Under the water tank of a floor robot we need a plate that carries the mop and wets it evenly over at least 180 mm of width. Origin: the robot's centre on the floor; y forward, z up, x to the right as seen from below.

The tank's flat ABS floor is at z 9, up to 247 mm wide, behind y −77. The tank's back is round, with a radius of 160 mm up to z 20.5, where it steps out to 163 mm. Beside it the chassis slopes up by 0.35 outside a radius of 130 mm. The bay's front wall is at y −75.

A pump draws at (84, −104) from a strainer at (−80, −104), and delivers at (84, −94), in bursts of 40 ml/min. The spigots are 3.5 mm across.

The pad and its hook tape are 7 mm thick together, and should stand 1 to 1.5 mm past the floor's plane. The pad presses with up to 6 N. A roller 13 mm across turns on a 2 mm pin at y −149.5, z 8. The tank has a niche for it behind y −139, up to z 22.5, with two screw bosses at (±25, −154.5). 50,000 a year.

The pad's height fixes the lower face: at z 5.7, tape and pad stand 1.3 mm past the floor's plane. That leaves 3.3 mm below the tank, enough for a 1.8 mm plate with water channels on its upper side. The tank's floor closes them, so I use ABS again and weld the two together; moulding forms all channels at once. Walls that ended flat at the tank's floor would leave nothing to melt, so an ultrasonic weld would not seal them reliably. Each wall therefore has a pointed ridge along its top, 0.3 mm high, 0.7 mm wide at its foot and 0.1 mm at its tip. That is 0.12 mm² of melt, which spreads over a 1.2 mm wall as a film of 0.1 mm. The walls end 0.1 mm short of the tank's floor to make room for it, and the plate sinks by 0.2 mm in the weld. So the film changes neither the pad's height nor the channels' depth.

The pump's two mains are 4.2 mm wide. From the middle the water forks three times to eight holes, 28 mm apart, which span 196 mm. All ways are equally long. All branches are only 1.2 x 0.8 mm, so one open outlet cannot easily swallow a whole burst; a dry 1.1 mm hole opens at about 260 Pa.

Wings run out to x ±139.5 under the sloping chassis and support the pad's ends. A niche holds the roller's fork, whose pin snaps in. Two screws there help the weld, and two blocks at the front bear on the bay's wall, so a full tank does not sag.

The part in build123d (millimetres):

```python
"""Mop plate, drawn belly up: z points down, and the floor is at z 97. x and y are the brief's."""

import collections
import math
from build123d import *

SIDES = (-1, 1)
ADD, CUT, KEEP = Mode.ADD, Mode.SUBTRACT, Mode.INTERSECT
LEAST_R = 0.3
CORNER_R, ROOT_R = 1.0, 0.5  # fillets between walls, and at the roots of ribs and posts
DRAFT = 1.0
DEEP = 0.6
CLEAR = 2.5
ABS_LIP = 0.1
BELLY = 88
CLEAR_OF = 100  # cuts from the belly's side start here
FLAT_R = 130
SLOPE = 0.35  # of the belly, outside FLAT_R
BAY_Y = -75
WING_SEAM_ANGLE = 42
MOP_Y, MOP_X, MOP_Z, MOP_R = -75, 139.5, 91.3, 163
NOTCH, NOTCH_Z = [(-21, -141, 2), (21, -141, 2), (40, -170), (-40, -170)], 76.3
NOTCH_SCREW = (25, -154.5)
REAR_ROLLER = (0, -149.5, 89)
PUMP = (84, -99)
PUMP_PORT = 5
STRAINER_X = -80
OUTLETS, OUTLET_PITCH, OUTLET_D, BRANCH, BRANCH_Y = 8, 28, 1.1, (1.2, 0.8), (-89, -85.6, -82.2)  # the branches' width and depth, and the line of each fork
WELD_Z, RIDGE = BELLY + 0.1, 0.3  # the channels' walls end at WELD_Z; the melt of their ridges fills the gap to the tank's floor


def polar(r, angle, centre=(0, 0)):
    return centre[0] + r * math.cos(math.radians(angle)), centre[1] + r * math.sin(math.radians(angle))


def both(*spots):
    """These places on the left and on the right."""
    return [(s * x, *rest) for x, *rest in spots for s in SIDES]


def side(s, points):
    return [(s * x, *rest) for x, *rest in points]


def belly_z(r):
    return BELLY - SLOPE * max(r - FLAT_R, 0)


def rect(x0, x1, y0, y1):
    return [(x0, y0), (x1, y0), (x1, y1), (x0, y1)]


def around(centre, width, depth):
    return rect(centre[0] - width / 2, centre[0] + width / 2, centre[1] - depth / 2, centre[1] + depth / 2)


def turned_by(angle, points):
    return [(*polar(math.hypot(x, y), angle + math.degrees(math.atan2(y, x))), *rest) for x, y, *rest in points]


def outline(points, r=0, grow=0, plane=Plane.XY):
    """A sketch through corners (x, y) or (x, y, radius), grown all round."""
    corners = [Vector(*p[:2]) for p in points]
    before, after = corners[-1:] + corners[:-1], corners[1:] + corners[:1]
    hand = math.copysign(1, sum(b.cross(c).Z for b, c in zip(corners, after)))
    grown, radii = [], []
    for a, b, c, point in zip(before, corners, after, points):
        n, m = ((q - p).normalized().cross(Vector(0, 0, hand)) for p, q in ((a, b), (b, c)))
        grown.append(b + (n + m) * (grow / (1 + n.dot(m))))
        radius = point[2] if len(point) > 2 else r
        radii.append(radius and max(radius + grow * math.copysign(1, hand * n.cross(m).Z), LEAST_R))
    with BuildSketch(plane) as sketch:
        Polygon(*(grown if hand > 0 else grown[::-1]), align=None)
        for corner, radius in zip(grown, radii):
            if radius:
                fillet(sketch.vertices().sort_by_distance(corner)[0], radius)
    return sketch.sketch


def taper(z0, z1, draft):
    return abs(z1 - z0) * math.tan(math.radians(draft))


def block(points, z0, z1, r=0, grow=0, draft=DRAFT, mode=ADD, plane=Plane.XY):
    """An outline drawn at z0 and extruded to z1, where the draft has made it narrower."""
    start, end = outline(points, r, grow, plane.offset(z0)), outline(points, r, grow - taper(z0, z1, draft), plane.offset(z1))
    if not draft:
        extrude(start, z1 - z0, dir=plane.z_dir, mode=mode)
    elif any(arc.radius < LEAST_R + 0.01 for sketch in (start, end) for arc in sketch.edges().filter_by(GeomType.CIRCLE)):
        loft([start, end], ruled=True, mode=mode)
    else:
        prism = Solid.extrude(start.face(), plane.z_dir * (z1 - z0))
        add(prism.draft(prism.faces().sort_by(Axis(plane.origin, plane.z_dir))[1:-1], plane.offset(z0), draft * math.copysign(1, z1 - z0)), mode=mode)


def bowl(points, z0, z1, r=0, grow=0, draft=DRAFT, floor=CORNER_R):
    """A block whose end at z1 is rounded: the room of a pocket, or its back."""
    with BuildPart() as part:
        block(points, z0, z1, r, grow, draft)
        if floor:
            fillet(part.edges().filter_by_position(Axis.Z, z1 - 0.01, z1 + 0.01), floor)
    return part.part


def corners(shape, way=1):
    """The sharp inside edges of a piece. With way -1, the outside edges of a room that is to be cut from a piece."""
    beside = collections.defaultdict(list)
    for face in shape.faces():
        for edge in face.edges():
            beside[edge].append((face.normal_at(edge @ 0.5), edge % 0.5))
    return ShapeList(edge for edge, sides in beside.items() if len(sides) == 2 and way * sides[1][0].cross(sides[0][0]).dot(sides[0][1]) > 0.5)


def posts(spots, d, z0, z1, draft=DRAFT, mode=ADD, tip=None):
    """Round posts or holes, d across at z0 and narrower at z1."""
    tip = tip or d - 2 * taper(z0, z1, draft)
    with Locations(*[(x, y, (z0 + z1) / 2) for x, y, *_ in spots]):
        if tip == d:
            Cylinder(d / 2, abs(z1 - z0), mode=mode)
        else:
            Cone(*(v / 2 for v in ((d, tip) if z1 > z0 else (tip, d))), abs(z1 - z0), mode=mode)


def holes(spots, d, z0, z1):
    posts(spots, d, z0, z1, 0, CUT)


def rod(d, start, end, tip=None, mode=ADD):
    start, end = Vector(start), Vector(end)
    with Locations(Plane((start + end) / 2, z_dir=end - start).location):
        if tip:
            Cone(d / 2, tip / 2, (end - start).length, mode=mode)
        else:
            Cylinder(d / 2, (end - start).length, mode=mode)


def turned(profile, centre=(0, 0), start=-90, arc=360, mode=ADD):
    """A profile of (r, z) revolved about an upright axis."""
    plane = Plane((*centre, 0), x_dir=(*polar(1, start), 0), z_dir=(*polar(1, start - 90), 0))
    revolve(outline(profile, plane=plane), Axis((*centre, 0), (0, 0, 1)), arc, mode=mode)


def along_x(profile, x0, x1, r=0, mode=ADD):
    """A profile of (y, z) extruded along x."""
    block(profile, x0, x1, r, draft=0, mode=mode, plane=Plane.YZ)


def pin_seat(y, z, d, half, x=0, way=1, lip=ABS_LIP):
    """A pin along x snaps into this from the belly's side, or from the top's if way is -1."""
    rod(d + 0.02, (x - half, y, z), (x + half, y, z), mode=CUT)
    flank = [(d / 2 - lip, 0), (d / 2 - lip, d / 2), (d / 2 + 1, d / 2 + 4)]
    along_x([(y + u, z + way * v) for u, v in flank + side(-1, flank[::-1])], x - half, x + half, mode=CUT)


PUMP_PORTS = [(PUMP[0], PUMP[1] + s * PUMP_PORT) for s in SIDES]  # suction, delivery


def notch(z, grow, floor):
    """The niche of the rear roller, grown all round, with its floor at z."""
    return bowl(NOTCH, MOP_Z + 1, z, grow=grow + taper(z, MOP_Z + 1, DRAFT), floor=floor)


def mop_body(w):
    with BuildPart() as part:
        turned([(0, NOTCH_Z - 1.8 - w), (MOP_R + 0.1 - w, NOTCH_Z - 1.8 - w), (MOP_R - 0.4 - w, MOP_Z - w, 2.5 - w), (0, MOP_Z - w)], start=180, arc=180)
        block(rect(-MOP_X, MOP_X, -180, MOP_Y), 70, CLEAR_OF, 5, 0.3 - w, mode=KEEP)
    return part.part


WATER_OUTLETS = [(OUTLET_PITCH * (k - (OUTLETS - 1) / 2), BRANCH_Y[-1]) for k in range(OUTLETS)]


def branches(half):
    """From the middle the water forks three times, so that all outlets have ways of one length. These are narrow, and meter it:
    a whole burst of the pump would need 320 Pa in one last branch, and a dry outlet opens at 260."""
    plans, forks, start = [], [0], PUMP_PORTS[1][1]
    for level, y in enumerate(BRANCH_Y):
        reach = OUTLET_PITCH * OUTLETS / 2 ** (level + 2)
        for x in forks:
            tee = [(half, start), (half, y - half), (reach + half, y - half), (reach + half, y + half)]
            plans.append([(x + u, v) for u, v in tee + side(-1, tee[::-1])])
        forks, start = [x + s * reach for x in forks for s in SIDES], y
    return plans


def under_wings():
    """The mop plate's wings lie over the belly."""
    with BuildPart() as room:
        turned([(0, 60), (175, 60), (175, belly_z(175) + 0.25), (FLAT_R, BELLY + 0.25), (0, BELLY + 0.25)])
    return room.part


with BuildPart() as room:
    add(mop_body(1.8))
    fillet(corners(room.part, -1).filter_by_position(Axis.Z, NOTCH_Z, MOP_Z), ROOT_R)
    add(under_wings())
    add(notch(NOTCH_Z - 1.8, 1.8, CORNER_R), mode=CUT)
    fillet(room.edges(Select.NEW).filter_by_position(Axis.Z, BELLY + 1, MOP_Z), ROOT_R)
y, z = REAR_ROLLER[1:]
with BuildPart() as plate:
    add(mop_body(0))
    add(room.part, mode=CUT)
    add(notch(NOTCH_Z, 0, ROOT_R), mode=CUT)
    for spot in both((104, BAY_Y - 1)):  # bear on the bay's wall, so that a full tank cannot sag off its latch
        block(around(spot, 8, 1.5), BELLY + 1, BELLY - 5)
    # the rear roller's fork
    block(rect(-12.5, 12.5, y - 5, -140), NOTCH_Z - 1, MOP_Z, 1)
    block(rect(-2.9, 2.9, y - 8, y + 7.3), MOP_Z + 1, NOTCH_Z + 1.5, mode=CUT)
    for s in SIDES:
        block(side(s, rect(4.8, 10.6, y - 3.2, y + 7)), NOTCH_Z - 2, z - 3.6, 0.5, mode=CUT)
    pin_seat(y, z, 2, 7.1)
    # channels, welded to the tank's floor: from the strainer to the pump, and from the pump to the middle
    mains = [(STRAINER_X, *PUMP_PORTS[0]), (0, *PUMP_PORTS[1])]
    for x0, x1, at in mains:
        block(rect(x0 - 3.4, x1 + 3.4, at - 3.4, at + 3.4), MOP_Z - 1, WELD_Z, 3, draft=0)
    for branch in branches(BRANCH[0] / 2 + 1.2):
        block(branch, MOP_Z - 1, WELD_Z, draft=0)
    for x0, x1, at in mains:
        block(rect(x0 - 2.1, x1 + 2.1, at - 2.1, at + 2.1), MOP_Z - 1.8, BELLY - 1, 1.7, draft=0, mode=CUT)
    for branch in branches(BRANCH[0] / 2):
        block(branch, BELLY + BRANCH[1], BELLY - 1, draft=0, mode=CUT)
    with BuildPart():  # a pointed ridge along each wall, which melts in the weld
        for s, mode in ((1, ADD), (-1, CUT)):
            grow = 0.6 + s * (RIDGE + 0.15)  # its middle is 0.6 from the channel, its tip 0.1 wide, and its foot sunk by 0.1
            for x0, x1, at in mains:
                block(rect(x0 - 2.1, x1 + 2.1, at - 2.1, at + 2.1), WELD_Z + 0.1, WELD_Z - RIDGE, 1.7, grow, 45 * s, mode)
            for branch in branches(BRANCH[0] / 2):
                block(branch, WELD_Z + 0.1, WELD_Z - RIDGE, 0, grow, 45 * s, mode)
    holes(WATER_OUTLETS, OUTLET_D, BELLY, CLEAR_OF)
    for angle in (270 + s * WING_SEAM_ANGLE for s in SIDES):  # the lines where the wings begin
        block(turned_by(angle, rect(MOP_R - 0.5, MOP_R + 1, -0.5, 0.5)), NOTCH_Z - 4, MOP_Z + 1, draft=-DEEP, mode=CUT)
    holes(both(NOTCH_SCREW), CLEAR, 70, NOTCH_Z + 1)

result = plate.part
```
